- Free wheel that a robot's link track runs on, used on the ground, at the front and on top.
- The track's running surface is 18.5 mm from the axle. Guide horns on the track stand 11 mm apart at their roots.
- Turns on a 626 bearing: 19 mm outside, 6 mm wide, shield 16 mm, inner ring 10.2 mm.
- Datum: the bearing's inboard face. A fixed 9.5 mm spacer runs from there 4.5 mm inboard and meets a fixed spacer of 10.9 mm.
- Outboard, a 12 mm bolt head lies on the inner ring.
- Loads: 35 N radial from the floor, or about 67 N from the track at the front if the motor stalls in reverse; up to 32 N sideways in a turn, either way. About 213 rpm.
- Dust, no water.
- 30,000 a year.

Thirty thousand a year pays for a mould, and acetal slides well against the horns. The wheel is 37 mm across and 10 mm wide, which leaves 0.5 mm to the horns on each side. Both tread edges are rounded 0.8 mm so that horns slide past instead of catching.

The bearing goes in from outboard, flush, into a seat 0.2 mm tight. That stretches the plastic about 1%. A shoulder touches only the outer ring. Sideways load one way presses the shoulder on the bearing. The other way it works against the press fit, which may relax with time, so the back bore is 10 mm: smaller than the 10.9 mm spacer. If the press lets go, the wheel moves 0.5 mm and stays on.

A solid disc would sink as it cools. The back is cored out to walls of about 2.5 mm, with six ribs of 1.2 mm between rim and boss.

The model, in CadQuery:

```python
"""Wheel. z = 0 is the wheel's inboard face, and the brief's datum lies at z = 4; the 626 bearing is pressed in flush from the outboard one, against a shoulder under its outer ring."""

import cadquery as cq
from math import radians, tan

WHEEL_D, WHEEL_W, WHEEL_EDGE_R = 37, 10, 0.8
BEARING_D = 19
BEARING_W = 6
BEARING_EDGE = 0.3
SHIELD_D = 16
WHEEL_PRESS = 0.2  # more than the moulded seat scatters
WHEEL_BACK_BORE = 10  # smaller than the long spacer, so that the wheel is captive between that and its bearing
WHEEL_WALL, WHEEL_RIB, WHEEL_RIBS, WHEEL_COLLAR = 2.5, 1.2, 6, 1.5  # back cored out to even walls
WHEEL_POCKET_R = 0.4
WHEEL_END_GAP = 0.5  # to the long spacer, and to the bearing's shield and inner ring
SHOULDER_Z = WHEEL_W - BEARING_W
DRAFT, TREAD_DRAFT = 1, 0.6
LEAD_IN = 0.4


def rounded(corners):
    """A face through corners (x, y, radius)."""
    points = [c[:2] for c in corners]
    face = cq.Sketch().polygon(points + points[:1])
    for x, y, r in corners:
        if r:
            face = face.reset().vertices(cq.selectors.NearestToPointSelector((x, y, 0))).fillet(r)
    return face.reset()


lean, seat = tan(radians(DRAFT)), (BEARING_D - WHEEL_PRESS) / 2
relief, floor = SHOULDER_Z - WHEEL_END_GAP, WHEEL_W - WHEEL_WALL
bore, recess = WHEEL_BACK_BORE / 2, relief - WHEEL_WALL
rim, boss = WHEEL_D / 2 - WHEEL_WALL, BEARING_D / 2 + WHEEL_WALL
mouth = (
    cq.Sketch()
    .circle(rim)
    .circle(boss, mode="s")
    .parray(rim / 2, 0, 360, WHEEL_RIBS)
    .rect(rim + 1, WHEEL_RIB, mode="s")
    .reset()
)
pocket = (
    cq.Workplane("XY")
    .placeSketch(mouth)
    .extrude(floor, taper=DRAFT)
    .edges("not <Z")
    .fillet(WHEEL_POCKET_R)
)
profile = rounded([  # both edges of the tread are round, so that the horns slide past them
    (BEARING_D / 2, 0, 0), (WHEEL_D / 2, 0, WHEEL_EDGE_R), (WHEEL_D / 2 - WHEEL_W * tan(radians(TREAD_DRAFT)), WHEEL_W, WHEEL_EDGE_R),
    (seat + LEAD_IN, WHEEL_W, 0), (seat, WHEEL_W - LEAD_IN, 0), (seat, SHOULDER_Z, BEARING_EDGE),
    (SHIELD_D / 2, SHOULDER_Z, 0), (SHIELD_D / 2 - WHEEL_END_GAP, relief, WHEEL_POCKET_R), (bore, relief, 0), (bore + relief * lean, 0, 0),
    (bore + WHEEL_COLLAR, 0, 0), (bore + WHEEL_COLLAR + recess, recess, WHEEL_POCKET_R), (BEARING_D / 2 - recess, recess, WHEEL_POCKET_R)])
wheel = (
    cq.Workplane("XZ")
    .placeSketch(profile)
    .revolve(360, (0, 0, 0), (0, 1, 0))
    .cut(pocket)
)

result = wheel
```
